A spray head hangs under one rotor of a drone on a tube that also hides its liquid feed, a 4 mm plastic pipe that may not bend tighter than 12 mm radius. Take the centre of the tube's upper end as datum. That end goes square through an 8.4 mm hole in the motor housing's floor, and an 8 mm thick clamp with an 8.1 mm bore grips it from 3.5 to 11.5 mm below the datum.

The head's middle lies 200 mm toward the hub and 119 mm below the datum. It needs a straight piece at least 22 mm long, rising toward the hub at 24° to the housing's floor, and the feed must come out underneath, just before the head's middle. The head's bowl reaches back under the tube: its nearest edge lies 61.2 mm before the middle, measured along that straight's line, and 33.2 mm beneath the line. The tube must clear it. The jet pushes back with half a newton, in the rotor's wash and in spray. One per craft, 40 a year.

The hole and clamp ask for 8 mm outside. A 1.5 mm wall leaves a 5 mm bore, so the 4 mm feed can be drawn through on a wire. All bends have 16 mm centre-line radius, twice the diameter and more than the feed's 12 mm. They lie in one plane, to alternate sides, so between bends the tube is turned by just half a turn. It is bent in temper T4 and then aged to T6.

The first straight is 14 mm, just longer than the clamp's reach. The tube then runs toward the hub and down. Because the last straight must rise to the head, the tube first passes below it, to 187 mm under the datum, and turns back up.

A 5 mm hole, drilled at 35° to the axis, lets the feed out: it leaves the tube's axis 8 mm before the head's middle and opens underneath 2.3 mm before it. The tube runs on 66 mm past the head. It carries no pressure.

The last straight is 86 mm, so that it begins 20 mm before the head's middle and the tube clears the head's bowl. With 83 mm, the axis of the 52 mm straight would pass 3.96 mm from the bowl's edge, and the tube's radius is 4 mm: they would touch. With 86 mm it passes 5.7 mm from the edge, which gives 1.7 mm of room. If the 36° bend comes out 1° too sharp, that takes 0.8 mm of it.

CAD program (FreeCAD, mm):

```python
"""Lance. It stays dry: the feed runs inside it."""

import math
import FreeCAD as App
import Part
from FreeCAD import Vector

LANCE_D = 8
LANCE_WALL = 1.5
LANCE_R = 16
LANCE_PATH = [(14, -63), (126.4, 73), (66.4, -160), (52, 36), (86, 0)]  # the last straight is long enough to clear the head's bowl
SPRAY_BACK = 66  # from the lance's end to the head
EXIT_BACK, EXIT_ANGLE, EXIT_D = 8, 35, 5  # where the feed leaves the lance


def aim(at, way, across):
    """A place at a point, its z along a way."""
    return App.Placement(at, App.Rotation(across, way.cross(across), way, "ZXY"))


def bent(path, radius, start=(0, 0, 0), heading=(1, 0, 0), toward=(0, 1, 0)):
    """The centre line of a tube with bends in one plane; a positive bend goes to the side given."""
    at, way, side, edges = Vector(*start), Vector(*heading), Vector(*toward), []
    turn = way.cross(side)
    for straight, angle in path:
        end = at + way * straight
        edges.append(Part.makeLine(at, end))
        at = end
        if angle:
            spoke = side * -math.copysign(radius, angle)
            centre = at - spoke
            half, full = App.Rotation(turn, angle / 2), App.Rotation(turn, angle)
            end = centre + full.multVec(spoke)
            edges.append(Part.Arc(at, centre + half.multVec(spoke), end).toShape())
            at, way, side = end, full.multVec(way), full.multVec(side)
    return Part.Wire(edges)


def piped(line, outside, bore):
    first = line.Edges[0]
    at, way = first.valueAt(first.FirstParameter), first.tangentAt(first.FirstParameter)
    outer, inner = [
        line.makePipeShell([Part.Wire([Part.Circle(at, way, d / 2).toShape()])], True, False)
        for d in (outside, bore)
    ]
    return outer.cut(inner)


def lance_line():
    """From its clamped end down; +x points away from the hub."""
    return bent(LANCE_PATH, LANCE_R, (0, 0, 0), (0, 0, -1), (1, 0, 0))


line = lance_line()
last = line.Edges[-1]
end, way = last.valueAt(last.LastParameter), last.tangentAt(last.LastParameter)

SPRAY_SEAT = aim(end - way * SPRAY_BACK, way.cross(Vector(0, -1, 0)), way)
LANCE_EXIT = App.Placement(Vector(-EXIT_BACK, 0, 0), App.Rotation(Vector(0, 1, 0), 90 + EXIT_ANGLE))

lance = piped(line, LANCE_D, LANCE_D - 2 * LANCE_WALL)
feed_exit = Part.makeCylinder(EXIT_D / 2, 2 * LANCE_D)
feed_exit.Placement = SPRAY_SEAT * LANCE_EXIT
lance = lance.cut(feed_exit)

result = lance
Part.show(result)
```
